- Carries the idler of a drive belt at the front of a 3D printer, and sets that belt's tension.
- Datum: the axis of a level 6 mm rod, and the front wall's inner face.
- Rod: fixed in a clamp that stands 5 out from the wall.
- Idler: hub 9 wide, bore 3, flanges 13 across. Its middle is 12.5 inboard of the rod, its axle level and square to the rod.
- Tension: 2 mm of adjustment, toward the wall, worked from outside. The wall is 5 mm acrylic.
- Stop: a carriage on the same rod must meet this part 28 from the wall, before tensioning.
- The belt pulls the idler away from the wall with about 40 N.
- Left and right: 6,000 a year.

If the belt's pull had to be held at the rod, 12.5 to one side, it would tip the part. So two screws through the wall stand in line with the belt, 11 above and 11 below it, and take 20 N each. The rod only guides.

The part starts 7 from the wall, 5 for the clamp and 2 for tension. A sleeve 21 long then ends at 28, where it stops the carriage. Its bore is reamed to 6.03 so that it slides.

Two cheeks stand 9 apart around the idler's hub. They hold a plain 3 x 20 dowel in holes reamed to 2.97; it stands 4 proud, so that it can be gripped and pulled. With 40 N in the middle of a 12.5 span, the pin sees about 47 MPa.

ABS is enough for these loads. The shape is alike above and below the rod, so one two-plate mould serves both sides.

The part in CadQuery (millimetres):

```python
"""Rod end. Holds a drive belt's idler. It slides on the rod's front end, and two screws in line with the belt draw it toward the wall.

Z is the rod's axis and points away from the wall; z = 0 is the face toward the wall, 7 from it before tensioning. X points inboard, to the belt."""

import cadquery as cq

M3 = 3
PILOT = 2.3
DRAFT = 1
FINE_DRAFT = 0.6
GRIP = 0.03  # a plastic seat is this much smaller than the steel in it
ROD_D = 6
SOCKET_D = 11
Y_ROD_X = 130
HALF_SHAFT_X = 42
HALF_SHAFT_L = 80
PULLEY_HUB, PULLEY_FACE, PULLEY_L, IDLER_W = 6.5, 7, 14.5, 9
PULLEY_MID = PULLEY_HUB + PULLEY_FACE / 2
Y_BELT_X = HALF_SHAFT_X + HALF_SHAFT_L - PULLEY_L + PULLEY_MID
END_BASE = 2.5
END_IDLER = 9.5
END_SLEEVE = 21
END_BORE = ROD_D + 0.03
END_SCREW_PITCH = 22
END_CHEEK = Y_ROD_X - Y_BELT_X + IDLER_W / 2 + 3


def rib(x0, x1, y0, y1, z0, z1, draft=DRAFT):
    """A rectangular rib, wall or pocket with draft, rooted at z0."""
    return (
        cq.Workplane("XY", origin=((x0 + x1) / 2, (y0 + y1) / 2, z0))
        .rect(x1 - x0, y1 - y0)
        .extrude(z1 - z0, taper=draft)
    )


def rod_end_moulding():
    belt = Y_ROD_X - Y_BELT_X
    screws = [(belt, -END_SCREW_PITCH / 2), (belt, END_SCREW_PITCH / 2)]

    base = cq.Sketch().rect(belt + 10 - 4.5, 30).vertices().fillet(3)
    end = (
        cq.Workplane("XY", origin=((4.5 + belt + 10) / 2, 0, 0))
        .placeSketch(base)
        .extrude(END_BASE, taper=DRAFT)
    )
    sleeve = cq.Workplane("XY").circle(SOCKET_D / 2).extrude(END_SLEEVE, taper=DRAFT)
    screw_bosses = (
        cq.Workplane("XY", origin=(0, 0, END_BASE))
        .pushPoints(screws)
        .circle(6.6 / 2)
        .extrude(11 - END_BASE, taper=DRAFT)
    )
    end = (
        end.union(sleeve)
        .union(rib(4, belt - IDLER_W / 2, -5, 5, 0, END_IDLER + 5, FINE_DRAFT))
        .union(rib(belt + IDLER_W / 2, END_CHEEK, -5, 5, END_BASE, END_IDLER + 5, FINE_DRAFT))
        .union(screw_bosses)
    )

    end = end.cut(cq.Workplane("XY").circle(END_BORE / 2).extrude(END_SLEEVE))
    end = end.faces(">Z").edges(cq.selectors.RadiusNthSelector(0)).chamfer(0.4)  # lead-in

    # Moulded holes: widest at the top, with a core pin's draft.
    pilots = (
        cq.Workplane("XY", origin=(0, 0, 11))
        .workplane(invert=True)
        .pushPoints(screws)
        .circle((PILOT + 0.15) / 2)
        .extrude(11, taper=FINE_DRAFT)
    )
    return end.cut(pilots)


idler_pin = (
    cq.Workplane("YZ", origin=(0, 0, END_IDLER))
    .circle((M3 - GRIP) / 2)
    .extrude(END_CHEEK)
)

result = rod_end_moulding().cut(idler_pin)
```
